The moving finger of a gripper swings on this part, which the servo turns. Datum: the shaft axis at the servo's mid-height; "out" is toward the finger.
- Horn: face 20.9 mm above, 22 mm across, M2 threads on a 16 mm circle, pilot 8 mm across and 2 mm high.
- Idler disc: the same face and threads below, without a pilot. It slides in from behind, after this part is on the horn. Its 10 mm centre must stay open for a cap.
- The servo's back is 17.75 mm below the datum.
- Finger root: an upright flat 30 mm out, with M2.5 screws 13 mm apart across and 17 mm upright, and an upright key 4 × 1 mm.
- Wide open, the servo's 35.6 mm wide case runs back at 62° to the "out" direction.
- Torque: 2.5 N m at stall, without slip. Case near 50 °C.
- Five a year.

Torque enters at the horn alone, since the idler turns freely. Four M2 screws at 8 mm radius carry 2.5/0.008/4 = 78 N each. Their holes are drilled to 2.1 mm through a 2.4 mm seat, so the screws drive the fork in shear, press on the plastic of their holes at 78/(2 × 2.4) = 16 MPa and leave little play.

It is a U of solid PETG, 23.5 mm wide, with 3.4 mm arms and a 5.6 mm web. Printed on its side, it has both arms and the web within every layer.

The fork must be lifted over the 2 mm pilot before the idler is there. A raised cradle on the lower arm then stops the idler in its place. I keep it 0.8 mm high, which leaves 2.35 mm below the servo's back for that lift.

The web's inner corner is cut away to clear the case by 0.6 mm when wide open. Nuts sink into the web's inner face, and a keyway takes the finger's key.

The model, in build123d:

```python
"""Fork. x along its arms from the grip axis; the upper arm on the horn, the lower on the idler."""

import math
from build123d import *

SERVO_W = 35.6
SERVO_D = 35.5
SERVO_TAIL = 39.1
HORN_D = 22
HORN_Z = 20.9
HORN_PCD = 16
PILOT_D = 8
IDLER_BEARING = (6, 10, 3)
CLEAR = {2: 2.3, 2.5: 2.8, 3: 3.4}
NUT_AF = 5
NUT_PLAY = 0.3
PRINT_PLAY = 0.3
LEAD_IN = 0.5
PILOT_HOLE, BEARING_HOLE = PILOT_D + PRINT_PLAY, IDLER_BEARING[1] + PRINT_PLAY
JAW_OPEN = 70
FINGER_H = 28
FINGER_SCREW_PITCH = 17
FINGER_KEY = (4, 1)
FORK_ANGLE, FORK_W, FORK_REACH, FORK_WEB, FORK_ARM_T, FORK_GRIP = 48, 23.5, 30, 5.6, 3.4, 2.4
DRIVE_HOLE, CRADLE_X, CRADLE_H = 2.1, 5, 0.8
FORK_SCREW_PITCH = 13
FORK_PLAY = 0.6
FORK_NUT_SEAT = 1.8
UP = (Align.CENTER, Align.CENTER, Align.MIN)


def ring_of(angles):
    """Places on the horn's bolt circle."""
    return [(HORN_PCD / 2 * math.cos(math.radians(a)), HORN_PCD / 2 * math.sin(math.radians(a))) for a in angles]


CROSS_HOLES = ring_of(range(45, 360, 90))


def bore(plane, spots, d, depth):
    """Rods from the plane along its normal; subtracted, they are holes."""
    return [plane * Pos(*spot) * Solid.make_cylinder(d / 2, depth) for spot in spots]


def nut_pockets(plane, spots, depth):
    """Pockets for M2.5 nuts from the plane along its normal."""
    with BuildPart(mode=Mode.PRIVATE) as pockets:
        with BuildSketch(plane):
            with Locations(*spots):
                RegularPolygon((NUT_AF + NUT_PLAY) / 2, 6, major_radius=False)
        extrude(amount=depth)
    return pockets.part


def corners(sketch, *spots):
    """The sketch's vertices at these places."""
    return [v for v in sketch.vertices() if any(math.dist((v.X, v.Y), spot) < 0.01 for spot in spots)]


def mirrored(half):
    """A whole outline from its half on the +y side."""
    return half + [(x, -y) for x, y in reversed(half)]


def grid(a, b):
    return [(sa * a / 2, sb * b / 2) for sa in (1, -1) for sb in (1, -1)]


web, outside = FORK_REACH - FORK_WEB, HORN_Z + FORK_ARM_T
inside = Plane.YZ.offset(web)
screws = grid(FORK_SCREW_PITCH, FINGER_SCREW_PITCH)
with BuildPart() as fork:
    with BuildSketch(Plane.XZ) as section:
        Polygon(*mirrored([(FORK_REACH, outside), (-FORK_W, outside), (-FORK_W, HORN_Z), (web, HORN_Z)]), align=None)
        fillet(corners(section, (web, HORN_Z), (web, -HORN_Z)), 3)
        chamfer(corners(section, (FORK_REACH, outside), (FORK_REACH, -outside)), 1)
    extrude(amount=FORK_W / 2, both=True)
    with BuildSketch():
        SlotCenterPoint((FORK_REACH, 0), (0, 0), FORK_W)
    extrude(amount=outside, both=True, mode=Mode.INTERSECT)
    with Locations(Rot(0, 0, -FORK_ANGLE - JAW_OPEN)):  # clears the servo's flank with the jaw wide open
        Box(2 * SERVO_TAIL, SERVO_W + 2 * FORK_PLAY, SERVO_D, mode=Mode.SUBTRACT)
    with Locations((FORK_REACH, 0, 0)):  # keyway
        Box(2 * (FINGER_KEY[1] + PRINT_PLAY), FINGER_KEY[0] + PRINT_PLAY, FINGER_H + 1, mode=Mode.SUBTRACT)
    with BuildSketch(Plane.XY.offset(-HORN_Z)):  # the idler slides in until it sits in this cradle
        with Locations((CRADLE_X, 0)):
            Rectangle(web - CRADLE_X, FORK_W, align=(Align.MIN, Align.CENTER))
        Circle((HORN_D + PRINT_PLAY) / 2, mode=Mode.SUBTRACT)
    extrude(amount=CRADLE_H)
    # The horn's screws drive the jaw in shear, through holes drilled to fit them
    for arm, hole, screw_hole in ((Plane.XY, PILOT_HOLE, DRIVE_HOLE), (-Plane.XY, BEARING_HOLE, CLEAR[2])):
        add(bore(arm.offset(HORN_Z), [(0, 0)], hole, FORK_ARM_T), mode=Mode.SUBTRACT)
        with Locations(arm.offset(HORN_Z)):
            Cone(hole / 2 + LEAD_IN, hole / 2, LEAD_IN, align=UP, mode=Mode.SUBTRACT)
        add(bore(arm.offset(HORN_Z), CROSS_HOLES, screw_hole, FORK_ARM_T), mode=Mode.SUBTRACT)
        add(bore(arm.offset(HORN_Z + FORK_GRIP), CROSS_HOLES, 4.2, FORK_ARM_T), mode=Mode.SUBTRACT)
    add(bore(inside, screws, CLEAR[2.5], FORK_WEB), mode=Mode.SUBTRACT)
    add(nut_pockets(Plane(inside.origin, x_dir=(0, 0, 1), z_dir=(1, 0, 0)), [(b, a) for a, b in screws], FORK_WEB - FORK_NUT_SEAT), mode=Mode.SUBTRACT)

result = fork.part
```
